The handle of a panel switch turns a driver disc inside the mechanism through this part, while a crank and a cam turn freely on it. Measured forward from the front face of the 2.5 mm rear frame plate (bore 9.5 mm), the crank's 9.55 mm bore lies at -8.8 to -2.8 mm, the driver's 10 mm square hole at 0.2 to 6.2, the cam's 14.05 mm bore at 6.5 to 15.5, a return coil of 20 mm inside diameter from there to the front plate, that plate's 14 mm bore at 22 to 24.5, the cover's face at 29, and the handle's square socket, narrowing from 10.3 to 10 mm, at 29.5 to 48, with an M5 x 12 screw seated at 51. A hand may apply 32 N m together with 400 N sideways, 55 mm in front of the cover; the cam adds 985 N, and 20,000 are made a year.

Cam, driver, rear plate and crank have to slide on from the rear end, so the diameters fall in that direction from an 18 mm collar. The collar sits 0.2 mm behind the front plate, which keeps the shaft from being pulled out, and the return coil lies round it. Next come a 13.9 mm round for the cam, a 9.9 mm square for the driver and a 9.4 mm journal for rear plate and crank.

The front square, 19 mm long, is the weak place. It sees 32,000 / (0.208 x 9.9³) = 159 MPa in torsion and 400 x 55 / (9.9³ / 6) = 136 MPa in bending, together about 310 MPa. Mild steel with a yield of 235 MPa would stay bent, so I use 42CrMo4. The hole for the handle screw is 15 mm deep and ends 4 mm short of the square's root, where the section has to be solid.

The shaft is turned from bar in two chuckings, then the squares are milled and it is zinc plated.

The part in CadQuery (millimetres):

```python
"""Shaft. z points forward, to the handle; z = 0 lies 4 mm in front of the rear plate's front face."""

import cadquery as cq

PLAY = 0.2
PLATE_T, REAR_PLATE_Z, FRONT_PLATE_Z = 2.5, -6.5, 18
PLATE_GAP = FRONT_PLATE_Z - REAR_PLATE_Z - PLATE_T
SPRING_Z = FRONT_PLATE_Z - PLATE_GAP / 2
SHAFT_D, SHAFT_END_D, COLLAR_D, SQUARE, SHAFT_TOP, SHAFT_TAP = 13.9, 9.4, 18, 9.9, 44, 12
CAM_T = 3
CAM_Z = SPRING_Z - 1.5 * CAM_T
DRIVER_T = 6
DRIVER_Z = -3.8
CRANK_Z = -12.8
PANEL_Z = 25
SHAFT_STEPS = [(SHAFT_END_D, DRIVER_Z - 0.1), (SHAFT_D, CAM_Z + 3 * CAM_T + PLAY), (COLLAR_D, FRONT_PLATE_Z - PLAY), (SHAFT_D, SHAFT_TOP)]
SHAFT_SQUARES = [(CRANK_Z, DRIVER_Z + DRIVER_T + 0.1), (SHAFT_TOP, PANEL_Z)]


shaft = cq.Workplane("XY")
z = CRANK_Z
for d, top in SHAFT_STEPS:
    shaft = shaft.union(cq.Workplane("XY").workplane(offset=z).circle(d / 2).extrude(top - z))
    z = top
shaft = shaft.faces("<Z or >Z").edges().chamfer(0.5)

for end, shoulder in SHAFT_SQUARES:
    shaft = shaft.cut(
        cq.Workplane("XY")
        .workplane(offset=end)
        .circle(COLLAR_D / 2)
        .rect(SQUARE, SQUARE)
        .extrude(shoulder - end)
    )

shaft = shaft.faces(">Z").workplane(origin=(0, 0, SHAFT_TOP)).hole(5, SHAFT_TAP)  # M5
shaft = shaft.faces(">Z").workplane(origin=(0, 0, SHAFT_TOP)).hole(4.2, SHAFT_TAP + 3)

result = shaft
```
